A small test rover runs on bags of steel mesh filled with loose particles, and this part holds one edge of a bag against the wheel rim. The rim's flange is 102 mm outside and 82 mm inside, with twelve M2.5 threads, 6 mm deep, on a 92 mm circle; the mesh edge between is 1.5 mm thick and has matching holes. Two such joints share a wheel's 6 N m peak torque. Screw heads must not stand proud where stones can strike them, and the joint is opened whenever the fill is changed. It works in dry, dusty gravel. Sixteen are needed a year.

The mesh must be pressed evenly all round, or the fill leaks between screws. A flat ring that covers the whole flange, 102 mm outside and 82 mm inside, does this. Half of 6 N m at 46 mm radius is 65 N. With friction of 0.2 that needs 325 N of clamping, only 27 N a screw, so strength does not set the thickness.

The screw heads do. They are 2.5 mm high and sink into 5 mm counterbores of that depth, and 4 mm of ring leaves 1.5 mm under them. Outside each counterbore 2.5 mm of metal remains, or 2 mm at the chamfered face. The holes are 2.9 mm, which gives the M2.5 screws some play for finding their threads through the mesh.

I turn the ring from 6061-T6 and drill it on a dividing head. The top edges have 0.5 mm chamfers. It is anodised red.

The model, in build123d:

```python
"""Bead ring."""

from build123d import *

RING_OD, RING_ID, RING_T = 102, 82, 4
RING_PCD, RING_SCREWS = 92, 12
RING_HOLE, RING_CBORE, RING_CBORE_DEPTH = 2.9, 5, 2.5

with BuildPart() as ring:
    with BuildSketch():
        Circle(RING_OD / 2)
        Circle(RING_ID / 2, mode=Mode.SUBTRACT)
    extrude(amount=RING_T)
    chamfer(ring.edges().group_by(Axis.Z)[-1], 0.5)
    with Locations((0, 0, RING_T)):
        with PolarLocations(RING_PCD / 2, RING_SCREWS):
            CounterBoreHole(RING_HOLE / 2, RING_CBORE / 2, RING_CBORE_DEPTH)

result = ring.part
```
